This part closes the cable opening in the side of a splashproof wall socket, both as delivered and round any cable of 7 to 14 mm that the fitter brings in. The opening is a U, 29 wide at the seam 34 from the wall and 6.5 from the wall at its foot, with 0.6 degrees of taper at the sides; a tongue 1 thick at the seam, each face drafted by 0.6 degrees so that it is 1.6 thick at the foot, its middle 32.5 from the box's centre plane, stands 1.5 into it all round, the outer face lies at 35 at the seam and leans in by 1.25 degrees, and the cover comes down on top, with a rebate 1.7 deep and 1.3 wide over the box's side wall, its middle 33.3 from the centre plane. It must keep out spray at -25 to +40 °C; each box has two, so 400,000 a year.

One part has to seal against the housing and stretch round a cable, so it is moulded in soft TPE.

A groove along both sides and the foot slides over the housing's tongue. It is 0.4 shallower than the tongue needs, so the rubber is squeezed there. The top stands 0.4 proud of the seam, and a strip above it fills the rebate with the same squeeze, so fitting the cover closes the last side.

The middle is a closed membrane 0.7 thick and 16.9 across. Ring-shaped beads, 0.8 high, guide the knife: cutting beside them leaves a hole of 5.1, 8.1 or 11.1, and the fitter picks one smaller than the cable, which then stretches it tight. Round the membrane the plate is 1.6 thick, with a hollow behind it that saves material and leaves the cable room.

The model, in OpenSCAD:

```openscad
// Cable entry.

$fn = 96;

WIDTH = 70;
LENGTH = 115;
SEAM = 34;
DRAFT = 1.25;
FINE = 0.6;
WALL = 2.2;
SKIN = 1.6;
TONGUE = 1;
TONGUE_H = 1.5;
PLAY = 0.2;
ENTRY_HALF = 14.5;
ENTRY_Z = 6.5;
ENTRY_R = 2;
RING_Z = 17.7;
RINGS = [3.3, 6.3, 9.2];
RING_W = 1.5;
RING_H = 0.8;
MEMBRANE = 0.7;
RAIL_X = 32.5;
RAIL_W = 1.5;
ENTRY_BACK = 30.6;
SQUEEZE = 0.4;
eps = 0.01;

function lean(height, angle = DRAFT) = height * tan(angle);

// The U of a cable entry, from x outward.
module entry_outline(inset, x, top = SEAM + 3) {
    half = ENTRY_HALF - inset;
    foot = ENTRY_Z + inset;
    low = half - lean(SEAM - foot, FINE);
    high = half + lean(top - SEAM, FINE);
    r = max(ENTRY_R - inset, 0.8);
    centre = [low + lean(r, FINE) - r / cos(FINE), foot + r];
    steps = 24;
    corner = [
        for (i = [0:steps])
            let (a = -90 + (90 - FINE) * i / steps)
            centre + r * [cos(a), sin(a)]
    ];

    translate([x, 0, 0])
        rotate([90, 0, 90])
            linear_extrude(WIDTH)
                hull()
                    for (side = [0, 1])
                        mirror([side, 0])
                            polygon(concat([[0, top], [0, foot]], corner, [[high, top]]));
}

// The tongue round an entry slot, which the groove of the entry slides over.
module rail(inset) {
    grow = lean(SEAM - 1, FINE);
    top = [TONGUE, 2 * (ENTRY_HALF + RAIL_W)];
    base = top + 2 * [grow, grow];

    difference() {
        translate([RAIL_X, 0, 1])
            linear_extrude(SEAM - 1, scale = [top[0] / base[0], top[1] / base[1]])
                square(base, center = true);
        entry_outline(inset, 0);
    }
}

// the housing's drafted wall, which bounds the entry on the outside
module housing() {
    rotate([90, 0, 0])
        linear_extrude(LENGTH, center = true)
            polygon([
                [0, 0],
                [WIDTH / 2 - lean(SEAM), 0],
                [WIDTH / 2 + lean(1), SEAM + 1],
                [0, SEAM + 1]
            ]);
}

// starts inside the top of the entry
module tongue() {
    width = 2 * ENTRY_HALF - 0.2;
    translate([WIDTH / 2 - WALL, -width / 2, SEAM + SQUEEZE / 2])
        cube([TONGUE, width, TONGUE_H + PLAY + SQUEEZE / 2]);
}

// children lie on the drafted outer face: x along the wall, y up, z outward
module on_face() {
    translate([WIDTH / 2 - lean(SEAM - RING_Z), 0, RING_Z])
        rotate([0, DRAFT, 0])
            rotate([90, 0, 90])
                children();
}

// hollow behind
module hollow() {
    on_face()
        translate([0, 3, -SKIN - 5])
            linear_extrude(5)
                offset(r = ENTRY_R)
                    offset(delta = -ENTRY_R)
                        square([22.5, 23], center = true);
}

module membrane() {
    on_face()
        translate([0, 0, -MEMBRANE - 5])
            cylinder(h = 5, r = RINGS[len(RINGS) - 1] - RING_W / 2);
}

module bead(ring, r = 0.55) {
    on_face()
        rotate_extrude()
            hull() {
                translate([ring - RING_W / 2, -eps])
                    square([RING_W, eps]);
                for (side = [-1, 1])
                    translate([ring + side * (RING_W / 2 - r), RING_H - r])
                        circle(r);
            }
}

module entry() {
    difference() {
        union() {
            intersection() {
                entry_outline(0.1, ENTRY_BACK, SEAM + SQUEEZE);
                housing();
            }
            tongue();
        }
        rail(RAIL_W - SQUEEZE);
        hollow();
        membrane();
    }

    for (ring = RINGS)
        bead(ring);
}

entry();
```
